At the end of a slide away from its motor, the steel ball screw needs support sideways but must stay free lengthwise, since the aluminium base grows more with heat. Sizes are from the screw's axis at the base's end face. A 608 bearing (8 x 22 x 7) is clipped on the screw with its inner face at the datum, and the screw ends 9.5 mm beyond. The end face is 80 wide, from 25 to 45 mm below the axis, with M5 threads 35 below at ±10 and ±30, placed only to a few tenths, and accurate 4 mm dowels 29.5 below at ±19 that stand out 5 mm. The machine bed, which only the base may touch, is 45 below, and payload plates pass 14 above. If the controller fails, the table strikes this part with 1,270 N at axis height. 1,200 a year are needed.

The bearing slides in a pocket of 22.02 mm, 8 mm deep, so it has 1 mm of room beyond its 7 mm width. Behind the pocket a 19.5 mm opening clears the screw's end.

The plate is 10 mm thick, which covers the end of the screw. Struck by the table, it bends most at its row of screws: 1,270 N x 35 mm / ((80 - 4 x 10) x 10² / 6) = 67 N/mm², little for 6061-T6.

Its top is 13 mm above the axis. Payloads then clear it by 1 mm, at the price of a wall of only 2 mm over the bearing. The foot stops 0.5 mm above the bed.

Two 4.02 mm dowel holes place the plate. The M5 holes are 5.8 mm, since the threads stray, and their heads are sunk 5.5 mm from outside.

It is milled from plate. Pocket, dowel holes and the face that meets the base are cut in one set-up, which puts the bearing on the screw's line.

CAD program (build123d, mm):

```python
"""End plate, lying flat: the origin is on the screw's axis at the base's end face, X across, Y up, Z away from the motor. Heights among the constants are from the machine bed."""

import math
from build123d import *

DRILL_POINT = 140
EDGE = 0.3  # broken edges, mouths of small holes
LEAD_IN = 0.5  # mouth of the bearing's pocket
CORNER_R = 0.5  # broken corners of milled outlines
SLIP = 0.02  # a finished bore against what slides into it
DOWEL_D = 4
DOWEL_SLIP_D = DOWEL_D + SLIP
AXIS_Z = 45
BASE_W = 80
BASE_H = 20
CELL_YS = (-30, -10, 10, 30)
CORE_Z = BASE_H / 2
DOWEL_Y, DOWEL_Z = 19, 15.5
PLATE_T = 10
BLOCK_TOP = 58
END_PLATE_TOP = BLOCK_TOP  # 1 under the payload plates, so that they pass over it
PLATE_HOLE_D, SINK_D, SINK_DEPTH = 5.8, 10, 5.5  # coarse holes for M5, since the extruded core holes stray and the dowels locate
PLATE_FOOT = 0.5  # so that the stage lies on its base alone
FLOATING = (8, 22, 7, 12.5)  # 608-ZZ
SHOULDER_D = 19.5
FLOAT = 1  # room behind the far bearing


def turned(outline):
    """A solid of revolution about Z from (radius, z) corners."""
    with BuildPart() as body:
        with BuildSketch(Plane.XZ):
            Polygon(*outline, align=None)
        revolve(axis=Axis.Z)
    return body.part


def hole(*steps, mouth=EDGE, point=False):
    """The room of a hole along -Z: (diameter, depth) steps under a chamfered mouth."""
    outline, top = [(0, 0), (steps[0][0] / 2 + mouth, 0)], mouth
    for d, depth in steps:
        outline += [(d / 2, -top), (d / 2, -depth)]
        top = depth
    tip = d / 2 / math.tan(math.radians(DRILL_POINT / 2)) * point
    return turned(list(dict.fromkeys([*outline, (0, -depth - tip)])))


def facing(point, way):
    """A place at point, with Z along way."""
    return Plane(origin=point, z_dir=way).location


def upright_outline(foot, top, top_r=CORNER_R):
    with BuildSketch() as outline:
        with Locations((0, foot - AXIS_Z)):
            Rectangle(BASE_W, top - foot, align=(Align.CENTER, Align.MIN))
        fillet(outline.vertices().group_by(Axis.Y)[-1], top_r)
        fillet(outline.vertices().group_by(Axis.Y)[0], CORNER_R)
    return outline.sketch


PLATE_SCREWS = [(y, CORE_Z - AXIS_Z) for y in CELL_YS]
PLATE_DOWELS = [(s * DOWEL_Y, DOWEL_Z - AXIS_Z) for s in (-1, 1)]

with BuildPart() as plate:
    extrude(upright_outline(PLATE_FOOT, END_PLATE_TOP), amount=PLATE_T)
    chamfer(plate.faces().filter_by(Axis.Z).edges(), EDGE)
    with Locations(facing((0, 0, 0), (0, 0, -1))):  # sliding seat for a 608 bearing
        add(hole((FLOATING[1] + SLIP, FLOATING[2] + FLOAT), (SHOULDER_D, PLATE_T), mouth=LEAD_IN), mode=Mode.SUBTRACT)
    with Locations(*((x, y, PLATE_T) for x, y in PLATE_SCREWS)):
        add(hole((SINK_D, SINK_DEPTH), (PLATE_HOLE_D, PLATE_T)), mode=Mode.SUBTRACT)
    with Locations(*(facing((x, y, 0), (0, 0, -1)) for x, y in PLATE_DOWELS)):
        add(hole((DOWEL_SLIP_D, PLATE_T)), mode=Mode.SUBTRACT)

result = plate.part
```
